Between a magnetised stepper rotor and its rear ball bearing there is a 2 mm gap to be held along the shaft. From the rotor's end face, the shaft is 4.2 mm thick for the first 1.5 mm and 4 mm after that. The bearing's inner ring begins at 2 mm and is 5.6 mm across, with 0.15 mm chamfers; the part turns with it at up to 1000 rpm and may not touch the outer ring, which starts at 7 mm, or the shield between the rings, which stands 0.3 mm back from their faces. A spring preloads the bearings through it with 6 N. Magnetic flux should not leak from rotor to bearing. The yearly need is 20,000.

The load is small and the part must not conduct flux, so a moulded PA6 ring is enough. Between the chamfers of the inner ring's end face, from 4.3 to 5.3 mm, the 6 N spread on about 7.5 mm², or 0.8 MPa.

The length is the gap's 2 mm. The bore is 4.3 mm at its tighter end and passes the 4.2 mm seat with 0.1 mm of play. The outside is 6 mm, a little over the inner ring, so that ring is supported out to its edge; 0.5 mm remains to the outer ring, and 0.3 mm along the shaft to the shield.

Draft of 0.5° runs the same way inside and out: the bore widens toward the rotor's end as the outside grows, by 0.035 mm each, so the wall stays even.

The model, in CadQuery:

```python
"""Spacer 8."""

from math import radians, tan
import cadquery as cq


def slope(height, angle):
    return height * tan(radians(angle))


DRAFT_PLASTIC = 0.5

# 684 bearing
BEARING_BORE = 4
BEARING_WIDTH = 4
INNER_RING = 5.6

ROTOR_SETBACK = 2  # from each end of the stack: the rotor clears the spigot with the wave washer pressed flat
SEAT_STEP = 0.2  # by which the rotor's seat is thicker than the journals, so that the cups pass these freely

# NEMA 8 frame
FRONT = 5.5  # length of the front bell
SEAT = 1.5  # depth of the front bearing under the face

SPACER = FRONT + ROTOR_SETBACK - SEAT - BEARING_WIDTH
ROTOR_SEAT = BEARING_BORE + SEAT_STEP


def section(points):
    """Half a section through the z axis, from (diameter, z) points, to be revolved."""
    return cq.Workplane("XZ").polyline([(d / 2, z) for d, z in points]).close()


def make_spacer():
    """Between the rotor and the rear bearing's inner ring."""
    bore, outside, lean = ROTOR_SEAT + 0.1, INNER_RING + 0.4, 2 * slope(SPACER, DRAFT_PLASTIC)
    profile = section([(bore + lean, 0), (outside, 0), (outside - lean, SPACER), (bore, SPACER)])
    return profile.revolve(360, (0, 0, 0), (0, 1, 0))


result = make_spacer()
```
